A small wiper clears a camera window on an outdoor robot. Its arm hangs on a leaf spring, and this part connects the spring to the drive shaft. Heights are from the face out of which the shaft comes.

- The shaft is 7.92 mm thick up to a shoulder at 1 mm, on which the part stands. Above it the shaft is 5.96 mm thick and ends at 18 mm. From 9 mm up it has a flat, 2.5 mm from its axis.
- The spring's end is flat, 10 mm wide, and lies at 36 mm. It has holes for two M3 x 6 screws, 4 mm behind the axis and 3 mm in front of it.
- The part must clear the fixed face as it turns.
- The motor gives 0.25 N m, 0.5 at peak, and swings through 90°.
- The wiper must come off with a hex key.
- 100 a year.

The spring has to sit 18 mm above the shaft's end, so the hub is a small pillar: 15 mm round bar in aluminium 6061-T6, turned, from 1 mm above the fixed face up to 36.

A 6.05 mm bore, 17.5 mm deep, slides over the shaft. An M4 set screw at 12 mm bears on the flat. It carries the torque without relying on friction: the flat turns against the edge of the screw's tip, which is 2.5 mm across, and 0.5 N m at 1.25 mm is 400 N. The 4.5 mm of M4 thread in the wall see about 14 N/mm² of shear from that, which is little for 6061-T6. Loosening it frees the whole wiper.

The top has two M3 threads, 6.5 mm deep, for the spring. Their drilled holes end 8 mm down, well above the bore, so no water gets through to the shaft that way. The 15 mm diameter follows from them: the rear screw is 4 mm off the axis, and 2 mm of metal remain outside its thread.

The part in build123d (millimetres):

```python
"""Wiper hub."""

import math
from build123d import *

UP = (0, 0, 1)
DOWN = (0, 0, -1)
LEFT = (0, -1, 0)
PITCH = {3: 0.5, 4: 0.7, 5: 0.8, 6: 1, 8: 1.25, 10: 1.5, 12: 1.75}  # ISO coarse threads
LEAD = 0.5  # lead-in chamfers
WIPER_END_D = 6
WIPER_SET_Z = 12
WIPER_HUB_Z = 36
LEAF_HUB_SCREWS = [(0, -4), (0, 3)]


def at(x, y, z, way=UP):
    """A place whose z axis points along way; lying places keep their y axis upward."""
    return Location(Plane((x, y, z), x_dir=(1, 0, 0) if way[2] else (-way[1], way[0], 0), z_dir=way))


def spots(points, z, way=UP):
    return [at(x, y, z, way) for x, y in points]


def outline(*corners, plane=Plane.XY):
    """A sketch through corners (x, y) or (x, y, fillet radius)."""
    points, runs = [Vector(c[0], c[1]) for c in corners], []
    for k, (corner, p) in enumerate(zip(corners, points)):
        a, b = (points[k - 1] - p).normalized(), (points[(k + 1) % len(points)] - p).normalized()
        r, half = corner[2] if len(corner) > 2 else 0, math.radians(a.get_angle(b)) / 2
        runs.append([p + a * r / math.tan(half), p + (a + b).normalized() * (r / math.sin(half) - r), p + b * r / math.tan(half)] if r else [p])
    edges = [Edge.make_three_point_arc(*run) for run in runs if len(run) > 1]
    edges += [Edge.make_line(a[-1], b[0]) for a, b in zip(runs, runs[1:] + runs[:1]) if (a[-1] - b[0]).length > 1e-6]
    face = Face(Wire.combine(edges)[0])
    return plane * (face if face.normal_at().Z > 0 else -face)


def section(*corners):
    """Half the section of a round piece, through corners (diameter, z) or (diameter, z, chamfer)."""
    points, path = [Vector(c[0] / 2, c[1]) for c in corners], []
    for k, (corner, p) in enumerate(zip(corners, points)):
        sides = (points[k - 1], points[(k + 1) % len(points)])
        path += [p + (q - p).normalized() * corner[2] for q in sides] if len(corner) > 2 else [p]
    return outline(*[(p.X, p.Y) for p in path], plane=Plane.XZ)


class Cut(BasePartObject):
    """A round cut at the current locations, through corners (diameter, depth) from its mouth down."""

    def __init__(self, *steps):
        cutter = Solid.revolve(section((0, -steps[0][1]), *[(d, -depth) for d, depth in steps], (0, -steps[-1][1])), 360, Axis.Z)
        super().__init__(cutter, mode=Mode.SUBTRACT)


class Bore(Cut):
    def __init__(self, d, depth, lead=0):
        super().__init__(*([(d + 2 * lead, 0), (d, lead)] if lead else [(d, 0)]), (d, depth))


class Tapped(Cut):
    """A blind thread, drilled run_out pitches deeper."""

    def __init__(self, size, depth, run_out=3):
        core = size - PITCH[size]
        super().__init__((size, 0), (size, depth), (core, depth), (core, depth + run_out * PITCH[size]))


with BuildPart() as hub:
    revolve(section((0, 1), (15, 1, LEAD), (15, WIPER_HUB_Z, LEAD), (0, WIPER_HUB_Z)), Axis.Z)
    with Locations(at(0, 0, 1, DOWN)):
        Bore(WIPER_END_D + 0.05, 17.5)
    with Locations(at(0, -7.5, WIPER_SET_Z, LEFT)):
        Bore(4, 7)  # M4
    with Locations(*spots(LEAF_HUB_SCREWS, WIPER_HUB_Z)):
        Tapped(3, 6.5)

result = hub.part
```
